- Frame of a small motorised slide. It joins the motor, a screw's far bearing and two guide rods to the host machine.
- Datum: x from the far end's outer face, z up from the mounting face, y from the centre line.
- Host: two M3 screws from below at x = 10.9 and 35.3.
- Screw: 2.9 mm across, axis at z = 10.5.
- Far bearing: barrel 4.08 mm across and 1.6 mm long; its flange faces the motor.
- Motor: flat steel front, 15 mm across, at x = 48.
- Rods: 2.97 mm across, 47.7 mm long, at y = ±5.1, z = 7. They butt on the motor and must not slide out.
- Slider: 15 mm wide, 7 mm long, underside at z = 3, travel 30 mm. Its peg passes over the far end, lowest point z = 20.
- Bearing thrust: 7 N away from the motor.
- The bearing's position is set by a few tenths at final assembly.
- Width limit 22 mm. Dry indoor use. 200,000 a year.

The bearing, rods and motor must line up, and one end must still move a little at assembly. A U stamped from 1.25 mm zinc-coated strip does both: the seats are pierced in one station, and the steel tip wall can be leaned to set the float.

- The 4 mm bearing hole gives a 0.08 mm press fit. A second 4 mm hole lets the screw through to the motor.
- Rod holes are 3 mm. Two staked lugs over each rod's end hold it against the motor.
- A window narrows the tip wall's foot to 10 mm, but the base is weakest beside a screw hole, at 8 mm. There 7 N at 9.9 mm gives at most 7 × 9.9 / (8 × 1.25² / 6) = 33 MPa.
- The tip wall stops at 14.5 mm, 5.5 mm under the peg.
- The motor wall is a 19.5 mm disc, which leaves a ledge round the motor for welding.
- The bends have a 1 mm inside radius, which spares the zinc coat.
- The base has three tabs a side, and a smaller window pierces the motor-end bend.

CAD program (FreeCAD, mm):

```python
"""Bracket."""

import FreeCAD as App
import Part
from FreeCAD import Vector

LENGTH, WIDTH, SHEET = 48, 15, 1.25
BEND_R = 1  # the least that zinc-coated strip bears
AXIS_Z = 10.5
TIP_WALL_H, CORNER_R, ROUND_WALL_D = 14.5, 1, 19.5
NECK_W, NECK_L, NECK_H = 14, 2.3, 3
WAIST_W, NOTCH_L, NOTCH_PITCH, NOTCH_R = 11, 8.2, 19, 0.3
TIP_WINDOW_W, TIP_WINDOW_H, MOTOR_WINDOW_W, MOTOR_WINDOW_H, WINDOW_R = 4, 5.5, 3, 2.8, 0.6
MOUNT_X, MOUNT_D = (10.9, 35.3), 3  # tapped M3, ISO 261; the slider clears screws that stand less than 1.75 over the base
SEAT_D, CLEAR_D = 4, 4
ROD_D, ROD_Y, ROD_Z = 3, 5.1, 7
STAKE, STAKE_W = 0.3, 0.8
X, Y, Z = Vector(1, 0, 0), Vector(0, 1, 0), Vector(0, 0, 1)
staked = True


def rounded_box(length, width, height, corner, radius, axis):
    """Box with its four edges along axis rounded."""
    box = Part.makeBox(length, width, height, corner)
    edges = [e for e in box.Edges if abs(e.tangentAt(e.FirstParameter).dot(axis)) > 0.99]
    return box.makeFillet(radius, edges)


# bent strip, wider and taller than the walls
size = 2 * ROUND_WALL_D
strip = rounded_box(LENGTH, size, size, Vector(0, -size / 2, 0), BEND_R + SHEET, Y)
strip = strip.cut(
    rounded_box(LENGTH - 2 * SHEET, size, size, Vector(SHEET, -size / 2, SHEET), BEND_R, Y)
)

# tip wall
tip_wall = rounded_box(
    NECK_L, WIDTH, TIP_WALL_H - NECK_H, Vector(0, -WIDTH / 2, NECK_H), CORNER_R, X
)
tip_wall = tip_wall.fuse(Part.makeBox(NECK_L, NECK_W, AXIS_Z, Vector(0, -NECK_W / 2, 0)))
tip_wall = tip_wall.cut([
    rounded_box(NECK_L, TIP_WINDOW_W, 2 * TIP_WINDOW_H,
                Vector(0, -TIP_WINDOW_W / 2, -TIP_WINDOW_H), WINDOW_R, X),
    Part.makeCylinder(SEAT_D / 2, NECK_L, Vector(0, 0, AXIS_Z), X),
])

# motor wall
motor_x = LENGTH - NECK_L
motor_wall = Part.makeBox(NECK_L, NECK_W, ROD_Z, Vector(motor_x, -NECK_W / 2, 0))
motor_wall = motor_wall.fuse(
    Part.makeCylinder(ROUND_WALL_D / 2, NECK_L, Vector(motor_x, 0, AXIS_Z), X)
)
motor_wall = motor_wall.cut([
    Part.makeCylinder(CLEAR_D / 2, NECK_L, Vector(motor_x, 0, AXIS_Z), X),
    rounded_box(NECK_L, MOTOR_WINDOW_W, 2 * MOTOR_WINDOW_H,
                Vector(motor_x, -MOTOR_WINDOW_W / 2, -MOTOR_WINDOW_H), WINDOW_R, X),
])

# base with three tabs a side
base = Part.makeBox(LENGTH - 2 * NECK_L, WIDTH, SHEET, Vector(NECK_L, -WIDTH / 2, 0))
notch_w = WIDTH - WAIST_W
cutters = [
    rounded_box(NOTCH_L, notch_w, SHEET,
                Vector(x - NOTCH_L / 2, y - notch_w / 2, 0), NOTCH_R, Z)
    for x in (LENGTH / 2 - NOTCH_PITCH / 2, LENGTH / 2 + NOTCH_PITCH / 2)
    for y in (-WIDTH / 2, WIDTH / 2)
]
cutters += [Part.makeCylinder(MOUNT_D / 2, SHEET, Vector(x, 0, 0)) for x in MOUNT_X]
base = base.cut(cutters)

outline = tip_wall.fuse([motor_wall, base]).removeSplitter()
bracket = strip.common(outline).removeSplitter()

bracket = bracket.cut([
    Part.makeCylinder(ROD_D / 2, LENGTH, Vector(0, y, ROD_Z), X) for y in (ROD_Y, -ROD_Y)
])
if staked:  # two chisel nicks push lugs over each rod's end
    lugs, nicks = [], []
    for y in (ROD_Y, -ROD_Y):
        for side in (1, -1):
            lug_y = y + side * ROD_D / 2
            nick_y = lug_y + side * (STAKE + 0.1)
            z = ROD_Z - STAKE_W / 2
            lugs.append(Part.makeBox(STAKE, 2 * STAKE, STAKE_W, Vector(0, lug_y - STAKE, z)))
            nicks.append(Part.makeBox(STAKE, STAKE, STAKE_W, Vector(0, nick_y - STAKE / 2, z)))
    bracket = bracket.fuse(lugs).removeSplitter().cut(nicks)

result = bracket.removeSplitter()
Part.show(result)
```
